Please design the spring that pushes a latch pawl outward after a lifting ring has passed. Three go in each latch, 60 a year.

It sits round two bushes of 22.05 mm outside diameter, in a slot of the pawl 11 mm wide. Datum is the bushes' axis. One end bears on the slot's floor, a flat 13.3 from the axis, facing 75° from horizontal. The other bears under a fixed ledge 17 above the axis. The pawl folds by 55° from rest.

At rest the spring must give at least 0.15 N m, to beat the pawl's weight and some silt. At full fold it may give no more than 0.5 N m, because the ring folds three pawls with only 60 N. It lies in seawater and can't be greased.

Between 0.15 and 0.5 N m over 55° the rate must be low, so the coil needs several turns in 11 mm of width. I wind it from 1.8 mm wire of spring-hard 316, which seawater allows without a coating.

Four turns at 2.2 mm pitch make it 10.6 wide over the wire, just inside the slot, with gaps so that the turns don't rub. On a mean diameter of 26 the rate is about 0.28 N m per radian. Wound up 40° at rest it gives 0.19 N m, and at full fold 0.46. The wire then sees about 850 MPa, 60% of its strength.

Folding the pawl tightens the coil by about 1 mm. Its inside is 24.2 at rest, so it still clears the 22.05 mm bushes.

Both legs are straight, 9 mm to the slot's floor and 18 mm to the ledge, so no hooks need bending.

The model, in CadQuery:

```python
"""Pawl spring, drawn as fitted with the pawl at rest, already wound up 40°. Wind it with 40° less wrap, on a mean diameter of 26.7.
The bushes' axis is Z, and up is +Y."""

import cadquery as cq
from math import acos, atan2, cos, degrees, hypot, radians, sin

PIVOT_Z = 64
LINTEL_Z = 81
SPRING_SLOT_ANGLE = 75
SPRING_SLOT_STEPS = [(13.3, 12.5), (9.5, 16.5)]  # floor and end of each step, from the bushes' axis
BUSH_D = 22
BUSH_PRESS = 0.05
COIL_D = 26
COIL_WIRE = 1.8
COIL_TURNS = 4
COIL_PITCH = 2.2
COIL_LEGS = (9, 18)


def polar(radius, angle, about=(0, 0)):
    return about[0] + radius * cos(radians(angle)), about[1] + radius * sin(radians(angle))


COIL_SAG = (COIL_D - COIL_WIRE - BUSH_D - BUSH_PRESS) / 2
COIL_CENTRE = polar(-COIL_SAG, SPRING_SLOT_ANGLE)
LEG_REACHES, LEG_LEADS = [hypot(COIL_D / 2, leg) for leg in COIL_LEGS], [degrees(atan2(leg, COIL_D / 2)) for leg in COIL_LEGS]
COIL_START = SPRING_SLOT_ANGLE + LEG_LEADS[0] - degrees(acos((SPRING_SLOT_STEPS[0][0] + COIL_SAG - COIL_WIRE / 2) / LEG_REACHES[0]))
COIL_END = 90 + degrees(acos((LINTEL_Z - PIVOT_Z - COIL_CENTRE[1] - COIL_WIRE / 2) / LEG_REACHES[1])) - LEG_LEADS[1]
COIL_WRAP = 360 * COIL_TURNS + COIL_END - COIL_START
COIL_W = COIL_PITCH * COIL_WRAP / 360
COIL_TIPS = [(*polar(LEG_REACHES[0], COIL_START - LEG_LEADS[0], COIL_CENTRE), -COIL_W / 2), (*polar(LEG_REACHES[1], COIL_END + LEG_LEADS[1], COIL_CENTRE), COIL_W / 2)]

helix = cq.Wire.makeHelix(COIL_PITCH, COIL_W, COIL_D / 2)
coil = helix.rotate(cq.Vector(0, 0, 0), cq.Vector(0, 0, 1), COIL_START).translate(cq.Vector(*COIL_CENTRE, -COIL_W / 2)).Edges()[0]
first = cq.Edge.makeLine(cq.Vector(*COIL_TIPS[0]), coil.startPoint())
last = cq.Edge.makeLine(coil.endPoint(), cq.Vector(*COIL_TIPS[1]))
path = cq.Wire.assembleEdges([first, coil, last])

spring = (
    cq.Workplane(cq.Plane(origin=COIL_TIPS[0], normal=first.tangentAt(0)))
    .circle(COIL_WIRE / 2)
    .sweep(path, isFrenet=True, transition="transformed")
)

result = spring
```
